On the robot's turning column sits a small cast box with the electronics that read its position sensors. It needs a lid. From the middle of the box's rim: the box is 150 x 120 mm outside with corners of 8 mm radius, its walls are 5 mm thick, and M5 threads, 12 deep, lie at x ±66, y ±51, in corner bosses that end 6.5 mm inward of them. Nothing else inside reaches the rim.

Coolant mist drifts over it all day, and people will lean tools on it. A service technician opens it now and then with a hex key. The maker is a sand foundry with a machine shop, and we need 400 lids a year.

At 400 a year, from a sand foundry, the lid is cast in A356. It needs no core, for the hollow has draft too and the pattern draws out of the sand. Only the rim is milled and the screw holes drilled.

It has the box's own outline, with 1.5° of draft, and is 20 mm high. The screws set that height: a 5 mm well at the joint, 7 mm of metal under the head and the 5 mm head itself make 17, so the heads lie 3 mm below the top. The well is 8 mm wide and takes the 7 mm head of an M4 screw that holds the lid while its rim is milled. An M4 goes through the M5's hole, and its head is 4 mm high, so it lies clear of the cutter. Coolant that stands over one of the lid's own screws can creep under its head and down into the well, so the seal must run all round each well. A 13 mm well, with ample room for an M5 head, would reach 6.5 mm inward of the screw, where the box's boss ends too, and leave no seal there. The 8 mm well leaves nearly 5 mm of rim outside it and 2.5 mm inside it, or just over 2 mm at the boss's rounded corner, the narrowest place of the seal. The rim is bedded in liquid gasket, right round each well, each time the lid is closed.

The walls and the top are about 5 mm thick, ample for a leaning tool. The hollow is 15 mm deep and steps round four corner bosses for the screws. The top edge is chamfered by 2 mm.

The model, in OpenSCAD:

```openscad
// Box lid.

$fn = 96;

STOCK = 3;  // on every machined face of a casting
DRAFT = 1.5;  // degrees; that of the walls which cores form is left off
BOX_L = 150;
BOX_W = 120;
LID_H = 20;
BOX_WALL = 5;
HSS_POINT = 118;

COVER_GRIP = 7;  // under the head of every cover's screw
COVER_WELL = 5;  // in a cover's joint face, round each hole: sinks the head of an M4 screw that holds it while that face is milled, and leaves a seal all round
COVER_HOLE_D = 5.5;  // M5 clearance
COVER_WELL_D = 8;
COVER_HEAD_D = 11;

BOX_CORNER = 8;
LID_SCREWS = [for (i = [-1, 1], j = [-1, 1]) [i * (BOX_L / 2 - 9), j * (BOX_W / 2 - 9)]];
LID_CHAMFER = 2;

BOSS_L = 30;
BOSS_W = 27;
BOSS_CORNER = 7;

eps = 0.01;

// How far the draft has moved a wall at height z
function draft(z) = (z + STOCK) * tan(DRAFT);

module at_corners(length, width, r) {
    for (x = [-1, 1], y = [-1, 1])
        translate([x * (length / 2 - r), y * (width / 2 - r), 0])
            children();
}

module lid_blank() {
    // The chamfer is measured along the drafted wall
    edge = LID_H - LID_CHAMFER * cos(DRAFT);
    hull()
        at_corners(BOX_L, BOX_W, BOX_CORNER) {
            translate([0, 0, -STOCK])
                cylinder(h = edge + STOCK, r1 = BOX_CORNER, r2 = BOX_CORNER - draft(edge));
            translate([0, 0, edge])
                cylinder(h = LID_H - edge, r1 = BOX_CORNER - draft(edge),
                         r2 = BOX_CORNER - draft(LID_H) - LID_CHAMFER);
        }
}

// Widens towards the roof of the lid
module screw_boss() {
    bottom = -STOCK - 2 * eps;
    top = LID_H - BOX_WALL + eps;
    hull()
        at_corners(BOSS_L, BOSS_W, BOSS_CORNER)
            translate([0, 0, bottom])
                cylinder(h = top - bottom, r1 = BOSS_CORNER + draft(bottom), r2 = BOSS_CORNER + draft(top));
}

module lid_pocket() {
    bottom = -STOCK - eps;
    top = LID_H - BOX_WALL;
    inside = [BOX_L - 2 * BOX_WALL, BOX_W - 2 * BOX_WALL];
    low = [for (s = inside) s - 2 * draft(bottom)];
    high = [for (s = inside) s - 2 * draft(top)];
    difference() {
        translate([0, 0, bottom])
            linear_extrude(height = top - bottom, scale = [high[0] / low[0], high[1] / low[1]])
                square(low, center = true);
        for (p = LID_SCREWS)
            translate([p[0] * 1.1, p[1] * 1.1, 0])
                screw_boss();
    }
}

module lid_casting() {
    difference() {
        lid_blank();
        lid_pocket();
    }
}

// Drilled from the joint face, where each has a well, and counterbored from outside.
module cover_hole() {
    seat = COVER_GRIP + COVER_WELL;
    translate([0, 0, -STOCK - 1])
        cylinder(h = LID_H + STOCK + 2, d = COVER_HOLE_D);
    rotate_extrude()
        polygon([
            [0, -STOCK - 1],
            [COVER_WELL_D / 2, -STOCK - 1],
            [COVER_WELL_D / 2, COVER_WELL],
            [0, COVER_WELL + COVER_WELL_D / 2 / tan(HSS_POINT / 2)]
        ]);
    translate([0, 0, seat])
        cylinder(h = LID_H - seat + 1, d = COVER_HEAD_D);
}

difference() {
    lid_casting();
    // The joint face
    translate([0, 0, -STOCK - 1])
        cylinder(h = STOCK + 1, d = 220);
    for (p = LID_SCREWS)
        translate(p)
            cover_hole();
}
```
